The palm is the frame of a robot's left hand. Origin: middle of the knuckle pin; y to the rear, z up to the wrist, x toward the back of the hand.

- Four fingers hinge on one 3 × 80 mm pin at y ±10 and ±30, by tongues 7 mm thick. The thumb has the same tongue and hinges on a 3 × 16 mm pin at (-51, -48, 46), in a fork tilted 32°.
- A grip servo, 20 × 34 × 26 mm, sits at z 41 to 75 behind y 5, held by two M2 screws from the palm side. Its 12 mm drum reaches 40 mm forward at x -1, z 50, winding the tendons; its last 5 mm are a 4 mm journal, which the palm must carry. Each finger's tendon leaves the palm at x -5.5, and reaches that point through a 2.5 mm lined tube that must not bend tighter than 10 mm. An elastic cord, anchored in the palm at x 5.5, opens each finger. The thumb has a tendon and a return cord too.
- The forearm has a 46 mm square socket, z 116 to 134, centred at x -5, with four tapping screws from three sides.
- A lid closes the back from x 5, z 21 to 104, held by two 2.9 mm tapping screws at y -21, z 27 and y -6, z 92.

One tendon can pull 160 N; the hand carries 0.5 kg. 60 a year.

Curved tendon channels inside a hand-shaped body can't be drilled or easily moulded, so I sinter the palm in PA12 as one piece.

A solid rib, 8 mm wide, leads the four tubes from drum to fingers in 2.7 mm channels with 10 mm bends. The tubes are glued in. A ledge under the servo and a slot round the drum's front journal share the tendons' pull, so its two small screws don't take it. The index tendon winds at y -26, between the ledge's edge at y 13 and the slot at y -31: of its 160 N the slot takes 160 × 39 / 44 = 142 N, and the ledge 18 N.

The finger slots are 7.8 mm wide, which leaves 12.2 mm between fingers and 6.1 at the ends. The pin is pressed into 2.95 mm holes. Sintering varies by about 0.2 mm, more than the 0.05 mm that grips the pin, so I draw the holes at 2.7 and have them reamed to size after sintering. A hole that comes out 0.2 mm wide, at 2.9, still leaves the reamer 0.05 mm. The two for the thumb's pin are drawn, reamed and pressed alike. If one finger is held and its tendon pulls 160 N, the pin bears with 160 / (2 × 3 × 6.1) = 4.4 MPa at an end finger.

The wrist is a 46 mm square spigot, 18 high. Its flats carry twist without loading the screws, and a 26 mm bore passes the servo's lead.

The part in CadQuery (millimetres):

```python
"""Left palm, drawn where it stands on the robot: the middle of the knuckle pin lies at (249, 0, 768)."""

import math
import cadquery as cq

WRIST_Z = 884
HAND_X, KNUCKLE_Z = 249, 768
X, Y, Z = cq.Vector(1, 0, 0), cq.Vector(0, 1, 0), cq.Vector(0, 0, 1)
CLEAR = {2: 2.4, 2.5: 2.9, 3: 3.4, 4: 4.5, 5: 5.5, 6: 6.6, 8: 9}  # ISO 273 clearance holes
HEAD_D = {2: 3.8, 2.5: 4.5, 3: 5.5, 4: 7, 5: 8.5, 6: 10, 8: 13}  # ISO 4762
FAR = 400  # reaches through anything


def rod(at, way, d, length):
    return cq.Solid.makeCylinder(d / 2, length, cq.Vector(at), way)


def block(xs, ys, zs):
    return cq.Solid.makeBox(*(abs(b - a) for a, b in (xs, ys, zs)), cq.Vector(min(xs), min(ys), min(zs)))


def drill(part, spots, way, d, depth):
    return part.cut(*[rod(at, way, d, depth) for at in spots]).clean()


WALL = 2.2
GLUE = 0.1
# z, middle x, half width, middle y, front, back, exponent
PALM = [(777, 249.5, 12, 0, -41, 41, 4.5), (783, 249, 17, 0, -43, 43, 4), (794, 249, 20, 0, -44, 44, 3.6), (812, 247, 22, 0, -44, 43, 3.2),
        (842, 245, 25, 0, -40, 38, 2.8), (866, 244, 27, 0, -31, 30, 2.4), (WRIST_Z, 244, 28, 0, -27, 27, 2.2)]


def even(rows, count):
    """Rows at even steps, on curves that pass through the given ones without overshoot."""
    steps = [math.hypot(b[0] - a[0], max(abs(v - u) for u, v in zip(a[1:6], b[1:6]))) for a, b in zip(rows, rows[1:])]
    rates = [[(v - u) / h for u, v in zip(a, b)] for a, b, h in zip(rows, rows[1:], steps)]
    slopes = [rates[0], *([2 * p * q / (p + q) if p * q > 0 else 0 for p, q in zip(a, b)] for a, b in zip(rates, rates[1:])), rates[-1]]
    out = []
    for i in range(count):
        s, k = i * sum(steps) / (count - 1), 0
        while k < len(steps) - 1 and s > steps[k]:
            s, k = s - steps[k], k + 1
        t, h = s / steps[k], steps[k]
        out.append([(1 + 2 * t) * (1 - t) ** 2 * a + t * (1 - t) ** 2 * h * p + t * t * (3 - 2 * t) * b + t * t * (t - 1) * h * q
                    for a, b, p, q in zip(rows[k], rows[k + 1], slopes[k], slopes[k + 1])])
    return out


def squircle(n, count):
    """Points round a unit superellipse; the first lies off both axes, where no parting runs."""
    turns = [2 * math.pi * (k + count // 8) / count for k in range(count)]
    return [(math.cos(t) * r, math.sin(t) * r) for t in turns for r in [(abs(math.cos(t)) ** n + abs(math.sin(t)) ** n) ** (-1 / n)]]


def skin(rings, wall=0.0):
    """A smooth solid through closed level rings of points, from the lowest up. With wall, the room inside it, which runs 1 past each end."""
    last, count = len(rings) - 1, len(rings[0])
    if wall:
        ways = [[(q - p).normalized() for p, q in zip(a, b)] for a, b in zip(rings, rings[1:])]
        normals = []
        for i, ring in enumerate(rings):
            sides = [[(ring[(k + 1) % count] - ring[k - 1]).cross(way[k]).normalized() for k in range(count)] for way in (ways[max(i - 1, 0)], ways[min(i, last - 1)])]
            normals.append([(a + b).normalized() for a, b in zip(*sides)])
        middle = sum(rings[1], cq.Vector()) * (1 / count)
        outward = math.copysign(1, normals[1][0].dot(rings[1][0] - middle))
        inner = [[p - n * (wall * outward) for p, n in zip(ring, row)] for ring, row in zip(rings, normals)]
        for end, level in ((0, rings[0][0].z - 1), (-1, rings[-1][0].z + 1)):
            inner[end] = [p + way * ((level - p.z) / way.z) for p, way in zip(inner[end], ways[end])]
        rings = inner
    wires = [cq.Wire.assembleEdges([cq.Edge.makeSpline(ring, periodic=True, parameters=list(range(count + 1)))]) for ring in rings]
    return cq.Solid.makeLoft(wires)


def limb(rows, wall=0.0, count=16):
    """A limb through its rows; with wall, the room in it."""
    rings = [[cq.Vector(x + w * u, y + v * (back - y if v > 0 else y - front), z) for u, v in squircle(n, 24)]
             for z, x, w, y, front, back, n in even(rows, count)]
    return skin(rings, wall)


SEAT, BOSS_D, TAPPING_PILOT, TAPPING_DEPTH, PILOT_D, PILOT_H = 3, 9.5, 2.2, 9, 6, 1.2


def wells(spots, way, m=3, seat=SEAT):
    """Screw holes in posts that stand on the spots."""
    return [cut for at in map(cq.Vector, spots) for cut in (rod(at - way, way, CLEAR[m], seat + 2), rod(at + way * seat, way, HEAD_D[m] + 0.9, FAR))]


def bosses(spots, way):
    return [rod(cq.Vector(at) - way * FAR, way, BOSS_D, 2 * FAR) for at in spots]


def join_threads(part, spots, way):
    """In the half that the screws cut into: pilots and core holes."""
    part = part.fuse(*[rod(cq.Vector(at) - way, way, PILOT_D, PILOT_H + 1) for at in spots]).clean()
    return drill(part, [cq.Vector(at) + way * PILOT_H for at in spots], -way, TAPPING_PILOT, TAPPING_DEPTH + PILOT_H + 1)


def side_of(way, at):
    """All that lies beyond the plane through at."""
    return rod(at, way, 12 * FAR, 2 * FAR)


def rounded(w, h, r):
    face = cq.Face.makePlane(h, w)
    return face.fillet2D(r, face.Vertices()).outerWire()


WRIST_X = 244
WRIST_SCREW_Z = 893
WRIST_TOP = 902
WRIST_HALF = 23
WRIST_R = 12
WRIST_SIDE_SCREW = 6


def wrist_screws(way):
    """Two in each half of the forearm, on two faces of the spigot: place and way."""
    return [((WRIST_X, way * WRIST_HALF, WRIST_SCREW_Z), Y * way), ((WRIST_X + WRIST_HALF, way * WRIST_SIDE_SCREW, WRIST_SCREW_Z), X)]


def wrist_spigot():
    return (
        cq.Workplane("XY", origin=(WRIST_X, 0, WRIST_Z))
        .rect(2 * WRIST_HALF, 2 * WRIST_HALF)
        .extrude(WRIST_TOP - WRIST_Z)
        .edges("|Z")
        .fillet(WRIST_R)
        .val()
    )


FINGER = 17
FINGER_TONGUE = 7
FINGER_PLAY = 0.4
PIN_FIT = 2.95
REAMING = 0.25  # the pins' holes are sintered so much under PIN_FIT, then reamed to it
TENDON = 5.5
TENDON_BORE = 2
FINGER_SWING = (-14, 35, 85)
FINGERS = {"index": -30, "middle": -10, "ring": 10, "little": 30}
THUMB_AT = (198, -48, 814)
THUMB_ANGLE = 28
KNUCKLE_W, PALM_FLOOR = 84, 786
GRIP_SERVO, GRIP_AT, DRUM_D, DRUM_L, GRIP_SCREWS = (20, 34, 26), (248, 5, 818), 12, 34, [(-3, 13), (19, 13)]
DRUM_GROOVES = (11, 16, 21, 26, 31)
TENDON_R = DRUM_D / 2 - 1
FAIRLEADS = {"index": (4, 796, 785), "middle": (2, 794, 785), "ring": (1, 798, 786), "little": (0, 800.5, 787.5)}
FAIRLEAD_Z, FAIRLEAD_R, FAIRLEAD_W, LINER = (808, 780), 10, 8, (2.5, 1.5)
HAND_SPLIT, HAND_BACK, HAND_JOINS = 254, (789, 872), [(254, -21, 795), (254, -6, 860)]


def fork_slot(at):
    """Where the neighbour across a joint swings: down, and over to -x."""
    width = FINGER + 2 * FINGER_PLAY
    room = cq.Workplane("XZ")
    for angle in FINGER_SWING:
        a = math.radians(angle)
        room = room.union(
            cq.Workplane("XZ")
            .center(-10 * math.sin(a), -10 * math.cos(a))
            .slot2D(20 + width, width, 90 - angle)
            .extrude(FINGER_TONGUE / 2 + FINGER_PLAY, both=True)
        )
    return room.val().moved(at)


THUMB_ROOT = cq.Location(cq.Vector(*THUMB_AT), cq.Vector(0, 1, 0), THUMB_ANGLE + 4)  # the thumb's fork points this way


def hand_shell():
    thenar = cq.Solid.makeLoft([
        rounded(w, d, 0.4 * min(w, d)).moved(cq.Location(cq.Vector(x, (z - 10) * 0.55, z)))
        for z, x, w, d in ((10, 1, 21, FINGER + 1), (24, 8, 38, 24), (44, 10, 42, 30), (68, 6, 20, 24))
    ]).clean()
    knuckle = (
        cq.Workplane("XZ")
        .center(0, 6)
        .slot2D(12 + FINGER, FINGER, 90)
        .extrude(FINGER / 2, both=True)
        .faces("|Y")
        .edges()
        .fillet(3)
    )
    x, y, z = GRIP_AT
    outer = limb(PALM, count=15).fuse(thenar.moved(THUMB_ROOT), knuckle.val().moved(THUMB_ROOT))
    # the bosses and pads that stay solid inside the shell
    solid = [side_of(-Z, (0, 0, PALM_FLOOR)), side_of(Z, (0, 0, HAND_BACK[1] + 4)), block((0, x - GRIP_SERVO[0] / 2), (y + 3, y + 23), (z - 9, z + 25)),
             block((0, x + 4), (y + 8, y + GRIP_SERVO[2]), (z - 13, z - 9)),  # a ledge under the servo shares the tendons' pull with the slot at the drum's front end
             block((HAND_X - TENDON - FAIRLEAD_W / 2, HAND_X - TENDON + FAIRLEAD_W / 2), (-FAR, FAR), (PALM_FLOOR - 1, FAIRLEAD_Z[0])),
             block((0, x + 4), (-FAR, y - DRUM_L - 2), (z - 7, z + 7)), *bosses(HAND_JOINS, X)]
    return outer.cut(limb(PALM, WALL, count=15).cut(*solid))


def hand_back_room():
    return block((HAND_SPLIT, FAR), (-FAR, FAR), HAND_BACK)


def thumb_cords():
    """From the thumb's root to the drum, and to the bead of its return cord."""
    x, y, z = GRIP_AT
    ends = cq.Vector(x - 8, y - DRUM_GROOVES[3], z + TENDON_R), cq.Vector(x - 14, y - DRUM_GROOVES[3], z + 30)
    return [(cq.Vector(*(THUMB_ROOT * cq.Location(cq.Vector(way * TENDON, 0, 7))).toTuple()[0]), end) for way, end in zip((1, -1), ends)]


def fairlead(finger, d):
    """A rod down from the drum's groove and over to the finger, with rounded bends."""
    groove, upper, lower = FAIRLEADS[finger]
    start, end = GRIP_AT[1] - DRUM_GROOVES[groove], FINGERS[finger]
    across, down = end - start, lower - upper
    length = math.hypot(across, down)
    trim = FAIRLEAD_R * math.tan(math.atan2(abs(across), -down) / 2)
    dy, dz = trim * across / length, trim * down / length
    path = (
        cq.Workplane("YZ", origin=(HAND_X - TENDON, 0, 0))
        .moveTo(start, FAIRLEAD_Z[0])
        .lineTo(start, upper + trim)
        .tangentArcPoint((start + dy, upper + dz), relative=False)
        .lineTo(end - dy, lower - dz)
        .tangentArcPoint((end, lower - trim), relative=False)
        .lineTo(end, FAIRLEAD_Z[1])
        .wire()
        .val()
    )
    return (
        cq.Workplane("XY", origin=(HAND_X - TENDON, start, FAIRLEAD_Z[0]))
        .circle(d / 2)
        .sweep(path, transition="transformed")
        .val()
    )


def grip_screws():
    return [(GRIP_AT[0] - GRIP_SERVO[0] / 2, GRIP_AT[1] + v, GRIP_AT[2] + u) for u, v in GRIP_SCREWS]


def make_left_palm():
    x, y, z = GRIP_AT
    slots = [fork_slot(cq.Location(cq.Vector(HAND_X, v, KNUCKLE_Z))) for v in FINGERS.values()] + [fork_slot(THUMB_ROOT)]
    knuckles = (
        cq.Workplane("XZ")
        .center(HAND_X, KNUCKLE_Z + 4)
        .slot2D(8 + FINGER, FINGER, 90)
        .extrude(KNUCKLE_W / 2 - 2, both=True)
        .val()
    )
    palm = hand_shell().fuse(knuckles).clean()
    palm = palm.fuse(wrist_spigot()).clean()
    palm = palm.cut(hand_back_room(), *slots, *wells(grip_screws(), -X, 2),
                    block((x - 2.2, FAR), (y - DRUM_L - 6.5, y - DRUM_L), (z - 2.2, z + 2.2))).clean()
    palm = drill(palm, [(WRIST_X, 0, HAND_BACK[1])], Z, 26, 40)
    palm = palm.cut(*[rod(at, -out, TAPPING_PILOT, 14) for way in (-1, 1) for at, out in wrist_screws(way)]).clean()
    palm = drill(palm, [(HAND_X, -KNUCKLE_W / 2, KNUCKLE_Z)], Y, PIN_FIT - REAMING, KNUCKLE_W)
    palm = drill(palm, [cq.Vector(*THUMB_AT) - Y * FINGER], Y, PIN_FIT - REAMING, 2 * FINGER)
    palm = drill(palm, [(HAND_X + TENDON, v, KNUCKLE_Z) for v in FINGERS.values()], Z, TENDON_BORE + 0.5, PALM_FLOOR - KNUCKLE_Z + 1)
    palm = drill(palm, [(HAND_X - TENDON, v, KNUCKLE_Z) for v in FINGERS.values()], Z, TENDON_BORE, FAIRLEAD_Z[1] - KNUCKLE_Z)
    palm = palm.cut(*[fairlead(finger, LINER[0] + 2 * GLUE) for finger in FINGERS]).clean()
    palm = palm.cut(*[rod(root, end - root, TENDON_BORE + 0.5, (end - root).Length) for root, end in thumb_cords()]).clean()
    palm = join_threads(palm, HAND_JOINS, X)
    return max(palm.Solids(), key=lambda s: s.Volume())


result = cq.Workplane(obj=make_left_palm())
```
